Children lean on the rump of this wooden toy with up to 30 N, straight down, and the part in question takes it. It bridges two upright sides, 2.5 mm thick with inner faces 45 mm apart, and slopes at 45° to the floor. Each side offers it one slot, 7.2 × 2.7 mm, along that slope. The hind legs swing against the sides' outer faces and over these slots, so nothing may stand out there. Other cross pieces already hold the sides together, so this one needn't. It also carries a flat tail, 2.5 mm thick, which stands upright on the toy's centre line and enters with a root 8 mm wide, its middle 1 mm up the slope from the slots' middle. 20,000 are needed a year, for use indoors.

Since the sides are held together elsewhere, this plate needs no screws. Plain tabs, 7 mm wide and 2.2 mm high, shut it in between them, which saves two screws a toy. It is laser-cut from 2.5 mm plywood, 45 mm between its shoulders and 20 mm wide. The tabs' corners are chamfered by 0.6 mm, so that they find their slots.

The tail passes through a slot of 8.2 × 2.7 mm, which gives it 0.2 mm of play each way. This slot is the weak place, because it lies at mid-span and leaves 11.8 mm of width. On the 45° slope, 30 N presses with 21 N square to the plate. Over 47.5 mm between the middles of the sides that makes 21 × 47.5 / 4 = 250 N mm. The section modulus is 11.8 × 2.5² / 6 = 12.3 mm³, so the stress is about 20 N/mm². Plywood should bear that along its face grain, which must therefore run from side to side, but it wants a load test.

CAD program (build123d, mm):

```python
"""Rump plate. Shut in between the body sides by its plain tabs.

Drawn flat, with x up the slope and the origin midway between the sides' slots.
"""

from build123d import *

PLY = 2.5
GAP = 45  # between the body sides
SLOT_PLAY = 0.2
TAB_HEIGHT = 2.2  # under flush in a thin sheet too, so that the hind legs bear on the side, not on the tabs
PLAIN_TAB = 7
TAB_LEAD_IN = 0.6
RUMP_WIDTH = 20
TAIL_TAB_AT = 1
TAIL_TAB = 8


def tabs(width, height=TAB_HEIGHT):
    """The strip along a cross plate whose ends stand in the body sides."""
    with BuildSketch() as strip:
        Rectangle(width, GAP + 2 * height)
        chamfer(strip.vertices(), TAB_LEAD_IN)
    return strip.sketch


strip = tabs(PLAIN_TAB)
with BuildPart() as plate:
    with BuildSketch():
        Rectangle(RUMP_WIDTH, GAP)
        add(strip)
        with Locations((TAIL_TAB_AT, 0)):
            Rectangle(TAIL_TAB + SLOT_PLAY, PLY + SLOT_PLAY, mode=Mode.SUBTRACT)
    extrude(amount=PLY / 2, both=True)

result = plate.part
```
